Four small lamps on a battery's circuit board show its charge, but they sit behind the outer wall. We want their light at the surface, as four separate marks, with one part to handle; 50,000 a year.

Datum: y points out of the battery, x = 0 is its centre, z is up. The board's face is at y = 65.7; keep 2 mm over it free for the lamps, which sit at x = ±4 and ±12, z = 28.5. The wall is 0.95 mm thick and gently curved: its outside is at y = 72.1 in the middle and 71.4 at x = ±12. It has an oval window in front of each lamp, 1.5 mm wide and 3.7 mm high. Inside the wall there is room from z = 25 to 33. The part goes in from inside and must not stand proud. No load but handling, outdoors, 0 to 40 °C.

One translucent moulding does the work of four loose pins. I choose grey-tinted PC: it lets the light through, and is tough enough where thumbs and keys touch the battery. Injection moulding suits the volume and gives the faces the mould's polish.

Four oval fingers, 1.4 × 3.6 mm, fill the windows with just under 0.1 mm of gap a side. They end 0.1 mm under the wall's outer surface and follow its curve, so nothing stands proud. A bar 27.2 × 4.6 mm joins them behind the wall. Its front has the wall's inner curve, which gives a broad face for glue and stops the part from going in too far.

The back is flat at y = 68, which leaves 2.3 mm over the board for the lamps and makes a simple parting plane. The fingers taper by 0.6° toward the front, for release.

The joining bar lets some light stray to the next mark. Lamps 8 mm apart should still read clearly, which a sample must show.

The model, in CadQuery:

```python
"""Light pipe."""

from math import atan2, cos, radians, sin, tan
import cadquery as cq

THIN = 0.95
DRAFT = tan(radians(1))
PLAN_Z = 50
FLANK_X = 23
GAUGE_XS, GAUGE_Z, GAUGE_W, GAUGE_H = (-12, -4, 4, 12), 28.5, 1.4, 3.6

# The nose of the body's plan: two straight edges blended by a wide arc
NOSE_Y, NOSE_R = 72.6, 100
SLOPE = atan2(NOSE_Y - 69.6, FLANK_X)
CENTER_Y = NOSE_Y - NOSE_R / cos(SLOPE)


def section(z, inset):
    """The body's plan behind the light pipe, at height z."""
    r = NOSE_R + DRAFT * (PLAN_Z - z) - inset
    x, y = r * sin(SLOPE), CENTER_Y + r * cos(SLOPE)
    side_x = 20
    side_y = y - (side_x - x) * tan(SLOPE)
    return (
        cq.Workplane("XY", origin=(0, 0, z))
        .moveTo(-side_x, 60)
        .lineTo(side_x, 60)
        .lineTo(side_x, side_y)
        .lineTo(x, y)
        .threePointArc((0, CENTER_Y + r), (-x, y))
        .lineTo(-side_x, side_y)
        .close()
        .val()
    )


def walls(inset=0.0, z0=20, z1=40):
    """The body's plan, drafted outward toward the floor."""
    return cq.Workplane(obj=cq.Solid.makeLoft([section(z0, inset), section(z1, inset)], True))


def make_light_pipe():
    # local x runs along Z, local y along X
    back = cq.Workplane("ZX", origin=(0, 68, GAUGE_Z))
    gauges = (
        back.pushPoints([(0, x) for x in GAUGE_XS])
        .slot2D(GAUGE_H, GAUGE_W)
        .extrude(6, taper=0.6)
        .intersect(walls(0.1))
    )
    # bar
    bar = (
        back.placeSketch(cq.Sketch().rect(2 * 2.3, 2 * 13.6).vertices().fillet(0.8))
        .extrude(6, taper=1)
        .intersect(walls(THIN))
    )
    return bar.union(gauges)


result = make_light_pipe()
```
